Please design the turning end piece for the cable end of a conveyor drum motor. It goes on after the motor, over the cable, and carries belt load from the shell to one bearing.

Measured inward from its outer face, the steel shell starts at 11 mm. It is 112.3 mm across and bored 108 mm for 18 mm, then 107.2 mm. A 6003 bearing (35 x 10) on a standing 17 mm shaft lies at 12 to 22 mm and presses with 1,170 N. It also locates the motor along the axis, so its outer ring must not shift either way. A 17 x 35 x 7 oil seal lies outside it.

A standing cap flange, 45 mm across, dips 1.5 mm into the outer face. A flat label covers that face from 47 to 98 mm across. Standing wires begin 30 mm in.

Expect oil inside, splashes outside and a 60 K rise. Yearly need: 20,000.

One bearing has to be held both ways and kept in line with the shell. I die cast the piece in aluminium A380, and turn the spigot, bearing seat, circlip groove and seal seat in one chucking so that they share an axis.

The bearing goes in from outside, against a 3 mm lip bored 30.5 mm, and a circlip in a 37 mm groove shuts it in. Its seat is 34.97 mm: over 60 K aluminium outgrows the steel ring by 35 x 60 x 0.000011 = 0.023 mm, less than the 0.03 mm press.

The spigot is 108.08 mm, a press fit that tightens when warm. A taper over its last 2 mm leads it into the shell. A dry press fit can weep oil, so the spigot goes in with a retaining adhesive that also seals the joint. Six ribs carry the bearing force from hub to rim across a 4.5 mm end wall. Nothing reaches further in than 27 mm, which leaves 3 mm to the wires.

A recess 47 mm across and 2.5 mm deep surrounds the cap's flange with a gap of about 1 mm, so splashes have to turn corners before they reach the seal.

CAD program (OpenSCAD, mm):

```openscad
// Cable end housing.

$fn = 180;

END_D = 112.3;
SEAT_D = 108;
SEAT_L = 16;
SEAT_PRESS = 0.08;
COLLAR = 11;
EDGE_R = 4;
LINE_AT = 7.5;
LINE_DEEP = 0.3;
RECESS_D = 47;
RECESS = 2.5;
END_WALL = 4.5;
RIM_BORE = 99;
HUB_D = 42.5;
HUB_BORE = 30.5;
HUB_LIP = 3;
RIB_T = 3;
RIBS = 6;
BEARING_D = 35;
BEARING_W = 10;
BEARING_AT = 12;
BEARING_PRESS = 0.03;
SEAL_D = 35;
BORE_CLIP_GROOVE = 37;
BORE_CLIP_T = 1.5;
CLIP_PLAY = 0.1;
KEY_D = 107.2;
SHOULDER_AT = BEARING_AT + BEARING_W;

eps = 0.01;
ARC_STEPS = 12;

function unit(v) = v / norm(v);

// The arc that rounds corner p, between its neighbours a and b.
function fillet(a, p, b, size) =
    let (u = unit(a - p),
         v = unit(b - p),
         half = acos(u * v) / 2,
         centre = p + unit(u + v) * size / sin(half),
         from = p + u * size / tan(half) - centre,
         to = p + v * size / tan(half) - centre,
         start = atan2(from[1], from[0]),
         sweep = (180 - 2 * half) * sign(cross(from, to)))
    [for (i = [0 : ARC_STEPS])
        let (angle = start + sweep * i / ARC_STEPS)
        centre + size * [cos(angle), sin(angle)]];

function flat(c) = [c[0], c[1]];

// A solid about z, from its section's corners: [r, z], or [r, z, fillet radius].
module revolved(corners) {
    n = len(corners);
    rotate_extrude()
        polygon([
            for (i = [0 : n - 1])
                let (c = corners[i])
                each len(c) == 3
                    ? fillet(flat(corners[(i + n - 1) % n]), flat(c), flat(corners[(i + 1) % n]), c[2])
                    : [c]
        ]);
}

// How far a die casting's inside wall leans over its depth; an outside wall takes half.
function lean(depth) = sqrt(abs(depth)) / 6;

// Radial bars with draft, which narrow from their foot to that width at the top.
module ribs(count, inner, outer, foot, top, width = RIB_T, start = 0, draft = 1) {
    length = outer - inner;
    slope = 2 * (top - foot) * tan(draft);
    for (i = [0 : count - 1])
        rotate([0, 0, start + i * 360 / count])
            translate([(inner + outer) / 2, 0, foot])
                linear_extrude(height = top - foot,
                               scale = [(length - slope) / length, width / (width + slope)])
                    square([length, width + slope], center = true);
}

rim_end = COLLAR + SEAT_L;
hub_end = SHOULDER_AT + HUB_LIP;
rib_top = SHOULDER_AT - 1;

r = END_D / 2;
spigot = (SEAT_D + SEAT_PRESS) / 2;
seat = (BEARING_D - BEARING_PRESS) / 2;
groove = BORE_CLIP_T + CLIP_PLAY;

difference() {
    union() {
        revolved([
            [0, RECESS],
            [RECESS_D / 2 - 0.2, RECESS],
            [RECESS_D / 2, 0],
            [r, 0, EDGE_R],
            [r, LINE_AT - LINE_DEEP * 0.6],
            [r - LINE_DEEP, LINE_AT],
            [r, LINE_AT + LINE_DEEP * 0.6],  // witness line on the collar
            [r, COLLAR],
            [spigot, COLLAR],
            [spigot, rim_end - 2],
            [KEY_D / 2, rim_end],
            [RIM_BORE / 2 + lean(rim_end - END_WALL), rim_end],
            [RIM_BORE / 2, END_WALL, 1],
            [HUB_D / 2 + 7, END_WALL],
            [HUB_D / 2 + lean(hub_end - 7.5), 7.5, 2],
            [HUB_D / 2, hub_end],
            [0, hub_end]
        ]);
        ribs(RIBS, HUB_D / 2 - 1, RIM_BORE / 2 + 2, END_WALL - 1, rib_top, RIB_T - 1, draft = 2.3);
    }
    revolved([
        [0, RECESS - eps],
        [SEAL_D / 2 + 0.4, RECESS - eps],
        [SEAL_D / 2 + 0.4, RECESS],
        [SEAL_D / 2, RECESS + 1],
        [SEAL_D / 2, BEARING_AT],
        [seat, BEARING_AT],
        [seat, SHOULDER_AT],
        [HUB_BORE / 2, SHOULDER_AT],
        [HUB_BORE / 2 + lean(HUB_LIP), hub_end],
        [HUB_BORE / 2 + lean(HUB_LIP), hub_end + eps],
        [0, hub_end + eps]
    ]);
    translate([0, 0, BEARING_AT - groove])
        cylinder(r = BORE_CLIP_GROOVE / 2, h = groove);
}
```
